One of four legs under a 24.5 kg spraying drone; it also carries tank and batteries. Heights run along the leg from the axis of the skid, a 14 mm tube that crosses at right angles.
- Split tee fittings for 14 mm tube grip the leg at its foot and at 90 mm. Their 3 mm pegs enter from both sides, across the skid, at 18 and 90 mm.
- Rails are clamped on at 254 and 354 mm. A 3 mm pin enters from the outer side at each and carries up to 60 N along the leg.
- The top is bonded into a socket of 14.25 mm bore, from its mouth at 480.3 mm to its floor at 506.3 mm. An M3 bolt crosses it at 497.3 mm, parallel to the skid.
- On landing, 34 N pushes square to the leg, across the skid, 13 mm below the datum.
- Outdoors, wet. 240 a year.

The landing push bends the leg most at the socket's mouth: 34 N × 493 mm = 16.8 N m. The fittings fix 14 mm outside, so only wall and alloy are free. With a 1.5 mm wall the section modulus is 167 mm³ and the stress 101 MPa. A 1 mm wall would also survive, but it would sway about 22 mm instead of 16. I take 1.5 mm in 7075-T6, which leaves a wide margin for hard landings.

It is sawn from tube, and one jig drills every hole, so the holes set the height of everything clamped on. The foot is notched to the skid's 7 mm radius and beds on it, so standing weight doesn't go through the pegs.

Peg holes are 3.1 mm through both walls. The rail pins' holes pierce only the outer wall; 60 N on 3 × 1.5 mm is 13 MPa. The top bolt gets 3.4 mm.

The part in build123d (millimetres):

```python
"""Leg. Along z from the skid's axis. Its foot is notched to bed on the skid."""

import math
from build123d import *

sin, cos, tan = (lambda degrees, f=f: f(math.radians(degrees)) for f in (math.sin, math.cos, math.tan))
CLEAR = {3: 3.4, 4: 4.5, 5: 5.5}  # clearance holes of metric screws
SHEET = 2
ARM_Z = 568
HUB_GAP = 40
HUB_BOTTOM = ARM_Z - HUB_GAP / 2 - SHEET
TUBE_D = 14
LEG_WALL = 1.5
SLEEVE_D = 26
SKID_Z = SLEEVE_D / 2
LEAN = 4
RUNG_V, RAIL_V, BAND_V = 90, 254, 354
LEG_V = (HUB_BOTTOM - SKID_Z) / cos(LEAN)
SOCKET_DROP = 22
SOCKET_FLOOR = 6
SOCKET_BOLT = 15
LEG_FOOT, LEG_END, LEG_BOLT_V = 3.5, LEG_V - SOCKET_DROP - SOCKET_FLOOR, LEG_V - SOCKET_DROP - SOCKET_BOLT
TEE_PEG_AT = 18
PIN_HOLE = 3.1


def ring(outside, bore, height):
    with BuildPart() as p:
        with BuildSketch():
            Circle(outside / 2)
            Circle(bore / 2, mode=Mode.SUBTRACT)
        extrude(amount=height)
    return p.part


def turned(x, y, angle):
    return x * cos(angle) - y * sin(angle), x * sin(angle) + y * cos(angle)


LEG_HOLES = [(TEE_PEG_AT, 0), (RUNG_V, 0)]


def pegged_tube(wall, length, holes):
    with BuildPart() as p:
        add(ring(TUBE_D, TUBE_D - 2 * wall, length))
        with Locations(*[Plane((0, 0, z), z_dir=(*turned(0, 1, angle), 0)) for z, angle in holes]):
            Hole(PIN_HOLE / 2)
    return p.part


with BuildPart() as p:
    add(pegged_tube(LEG_WALL, LEG_END, LEG_HOLES))
    split(bisect_by=Plane.XY.offset(LEG_FOOT))
    with Locations(Plane.YZ):
        Hole(TUBE_D / 2, TUBE_D)
    with Locations(*[Plane((0, -TUBE_D / 2, v), z_dir=(0, -1, 0)) for v in (RAIL_V, BAND_V)]):
        Hole(PIN_HOLE / 2, TUBE_D / 2)
    with Locations(Plane.YZ.shift_origin((0, 0, LEG_BOLT_V))):
        Hole(CLEAR[3] / 2)

result = p.part
```
